- Carries the screw of an electric linear actuator and closes its body tube. Thrust is 4 kN either way.
- Origin: screw axis at the part's rear face; z forward, y up, mm.
- Two 32 × 10 angular-contact bearings, z = 1.5 to 21.5. A ring with a 48 flange clamps them from behind with 12.5 kN: four M4 at radius 20.2.
- Lip seal 24 × 3 from z = 22.5, on an 18 sleeve.
- Tube end at z = 25.4, bored 38.6 × 3.5; 4 mm dowel at (0, 25.6). A 1.5 O-ring surrounds bore and side channels.
- M5 tie rods at (±22.5, 22.5) and (±22.5, −19.5), ending at z = 1 with nuts.
- Belt housing flat on z = 0: M5 at (±33, 0) and (±33, 22.5), dowel at (−33, 11).
- Machine plate at y = −30.25: 5/16-18 screws at x = ±33.4, z = 12.7.
- Plug box on the +x side: M3 at y = 14 and −12, z = 21.
- Motor above y = 45. 300 a year.

The bearings must run true to the seal, and every neighbour is placed from their axis. I mill the block from 6061-T6 bar and cut the bearing seat, seal seat and all holes of the rear face in one set-up.

The 32 mm seat is 21.5 deep, so the clamp ring's nose enters it by 1.5 mm. Its shoulder is bored to 27, which leaves about 175 mm² of contact inside the outer ring's chamfer: 94 MPa under clamp and thrust together. Pushing loads go the other way, into the ring's M4 threads, tapped 11.5 deep.

A 38.55 mm spigot, 3 long, centres the tube. The tube's bore is 3.5 deep, so the flat faces meet first. The O-ring groove is 1.15 deep and squeezes the 1.5 cord by 0.35.

The tie-rod nuts sink into pockets 9 deep and 12.5 wide. That keeps the rear face flat for the housing and leaves room for an 8 mm socket. The clamp ring's flange overhangs the two lower pockets by 0.5 mm, though, so the socket must be no more than 11.5 mm across; many are 12.

The part in build123d (millimetres):

```python
"""Rear block."""

from collections import namedtuple
from math import acos, atan2, cos, hypot, radians, sin, tan
from build123d import *

Thread = namedtuple("Thread", "d pitch drill")
M3 = Thread(3, 0.5, 2.5)
M4 = Thread(4, 0.7, 3.3)
M5 = Thread(5, 0.8, 4.2)
MOUNT_THREAD = Thread(7.94, 25.4 / 18, 6.6)  # 5/16-18 UNC
CLEAR = {M3: 3.4, M4: 4.5, M5: 5.5}
DRILL_POINT, DRILL_PAST = 140, 2.5  # degrees; pitches of drilled hole below a thread
LEAD_IN = 0.5
SLIP = 0.05
EDGE = 0.3
BLOCK_W, BLOCK_H, BLOCK_T = 82.6, 60.5, 25.4
MOUNT_SPAN, MOUNT_DEPTH = 66.8, 18  # bottom holes, 16 of full thread
REGISTER_D = 38.6
SPIGOT_L = 3
SPIGOT_D = REGISTER_D - SLIP
TIE_HOLES = [(side * 22.5, y) for y in (22.5, -19.5) for side in (1, -1)]
TIE_MOUTH = 6.5
TIE_NUT_BORE, TIE_NUT_DEPTH = 12.5, 9  # room for an 8 mm socket
DOWEL_PRESS = 3.98
DOWEL_DRILL, DOWEL_REAM_DEPTH, DOWEL_DRILL_DEPTH = 3.8, 6.5, 7.5
TUBE_DOWEL, HOUSING_DOWEL = (0, 25.6), (-33, 11)
SEAL_R, SEAL_EAR, SEAL_EAR_R = 21, (22.4, 5.6), 3.5  # the seal runs round bore and side channels
SEAL_GROOVE_W = 2
SEAL_GROOVE_DEPTH = 1.15
BEARING_D = 32
BEARING_W = 10
BEARING_SHOULDER = 27
BEARING_AT = 1.5
BEARING_SEAT_L = BEARING_AT + 2 * BEARING_W
SHOULDER_RELIEF, THROAT_D = 1, 19
SHAFT_SEAL_D, SHAFT_SEAL_T, SHAFT_SEAL_AT = 24, 3, BEARING_SEAT_L + SHOULDER_RELIEF  # G 18 x 24 x 3
RETAINER_SCREW_R = 20.2
RETAINER_DEPTH = 11.5
RETAINER_HOLES = [(RETAINER_SCREW_R * x, RETAINER_SCREW_R * y) for x, y in ((1, 0), (0, 1), (-1, 0), (0, -1))]
HOUSING_HOLES = [(side * 33, y) for y in (0, 22.5) for side in (1, -1)]
HOUSING_DEPTH = 12.5
SPLITTER_HOLES = (14, -12)
SPLITTER_HOLE_Z = 21
SPLITTER_DEPTH = 7.5
BASE = (Align.CENTER, Align.CENTER, Align.MIN)
TOP = (Align.CENTER, Align.CENTER, Align.MAX)
REARWARD = Rot(180, 0, 0)
FAR = Rot(0, 90, 0)
DOWN = Rot(90, 0, 0)


def half_section(corners):
    """The half section of a round piece, from (diameter, z) corners."""
    with BuildSketch(Plane.XZ) as section:
        Polygon(*[(d / 2, z) for d, z in corners], align=None)
    return section.sketch


def point_length(d):
    return d / 2 / tan(radians(DRILL_POINT / 2))


def drill_depth(thread, depth):
    return round(depth + DRILL_PAST * thread.pitch, 1)


def drilled(d, depth):
    """A blind hole from z = 0 down, with the drill's point."""
    with BuildPart() as hole:
        revolve(half_section([(0, 0), (d, 0), (d, -depth), (0, -depth - point_length(d))]), Axis.Z)
    return hole.part


def tapped(thread, depth):
    """A blind tapped hole from z = 0 down."""
    with BuildPart() as hole:
        add(drilled(thread.drill, drill_depth(thread, depth)))
        Cylinder(thread.d / 2, depth, align=TOP)
    return hole.part


def dowel_hole(d=DOWEL_PRESS):
    with BuildPart() as hole:
        add(drilled(DOWEL_DRILL, DOWEL_DRILL_DEPTH))
        Cylinder(d / 2, DOWEL_REAM_DEPTH, align=TOP)
    return hole.part


def seat(d, depth, edge=LEAD_IN):
    """A flat-bottomed bore from z = 0 down, with its lead-in."""
    with BuildPart() as bore:
        revolve(half_section([(0, 0), (d + 2 * edge, 0), (d, -edge), (d, -depth), (0, -depth)]), Axis.Z)
    return bore.part


def countersink(d):
    """A cone of 90 degrees from z = 0 down."""
    with BuildPart() as cone:
        revolve(half_section([(0, 0), (d, 0), (0, -d / 2)]), Axis.Z)
    return cone.part


def seal_outline(grow=0):
    """The line of the tube's end seal: round the bore, with an ear round each side channel."""
    (x, y), big, small = SEAL_EAR, SEAL_R + grow, SEAL_EAR_R + grow
    slant = atan2(y, x) + acos((SEAL_R - SEAL_EAR_R) / hypot(x, y))
    ear, crown = (x + small * cos(slant), y + small * sin(slant)), (big * cos(slant), big * sin(slant))
    with BuildSketch() as outline:
        with BuildLine():
            Line((x + small, 0), (x + small, y))
            RadiusArc((x + small, y), ear, -small)
            Line(ear, crown)
            RadiusArc(crown, (0, big), -big)
            mirror(about=Plane.YZ)
            mirror(about=Plane.XZ)
        make_face()
    return outline.sketch


def seal_groove():
    with BuildSketch() as groove:
        add(seal_outline(SEAL_GROOVE_W / 2))
        add(seal_outline(-SEAL_GROOVE_W / 2), mode=Mode.SUBTRACT)
    return groove.sketch


def end_block():
    """The bar with its two bottom mounting holes."""
    with BuildPart() as block:
        Box(BLOCK_W, BLOCK_H, BLOCK_T, align=BASE)
        with Locations(*[Pos(side * MOUNT_SPAN / 2, -BLOCK_H / 2, BLOCK_T / 2) * DOWN for side in (1, -1)]):
            add(tapped(MOUNT_THREAD, MOUNT_DEPTH), mode=Mode.SUBTRACT)
    return block.part


with BuildPart() as block:
    add(end_block())
    with Locations((0, 0, BLOCK_T)):
        Cylinder(SPIGOT_D / 2, SPIGOT_L, align=BASE)
    chamfer(block.edges().group_by(Axis.Z)[-1], LEAD_IN)
    extrude(Pos(0, 0, BLOCK_T) * seal_groove(), -SEAL_GROOVE_DEPTH, dir=(0, 0, 1), mode=Mode.SUBTRACT)
    with Locations((*TUBE_DOWEL, BLOCK_T)):
        add(dowel_hole(), mode=Mode.SUBTRACT)
    with Locations(REARWARD):
        add(seat(BEARING_D, BEARING_SEAT_L), mode=Mode.SUBTRACT)
        CounterBoreHole(THROAT_D / 2, BEARING_SHOULDER / 2, SHAFT_SEAL_AT)
    with Locations(Pos(0, 0, SHAFT_SEAL_AT) * REARWARD):
        add(seat(SHAFT_SEAL_D, SHAFT_SEAL_T, EDGE), mode=Mode.SUBTRACT)
    with Locations(*[Pos(*p) * REARWARD for p in TIE_HOLES]):
        CounterBoreHole(CLEAR[M5] / 2, TIE_NUT_BORE / 2, TIE_NUT_DEPTH)
    with Locations(*[Pos(*p, TIE_NUT_DEPTH) * REARWARD for p in TIE_HOLES]):
        add(countersink(TIE_MOUTH), mode=Mode.SUBTRACT)
    with Locations(*[Pos(*p) * REARWARD for p in RETAINER_HOLES]):
        add(tapped(M4, RETAINER_DEPTH), mode=Mode.SUBTRACT)
    with Locations(*[Pos(*p) * REARWARD for p in HOUSING_HOLES]):
        add(tapped(M5, HOUSING_DEPTH), mode=Mode.SUBTRACT)
    with Locations(Pos(*HOUSING_DOWEL) * REARWARD):
        add(dowel_hole(), mode=Mode.SUBTRACT)
    with Locations(*[Pos(BLOCK_W / 2, y, SPLITTER_HOLE_Z) * FAR for y in SPLITTER_HOLES]):
        add(tapped(M3, SPLITTER_DEPTH), mode=Mode.SUBTRACT)

result = block.part
```
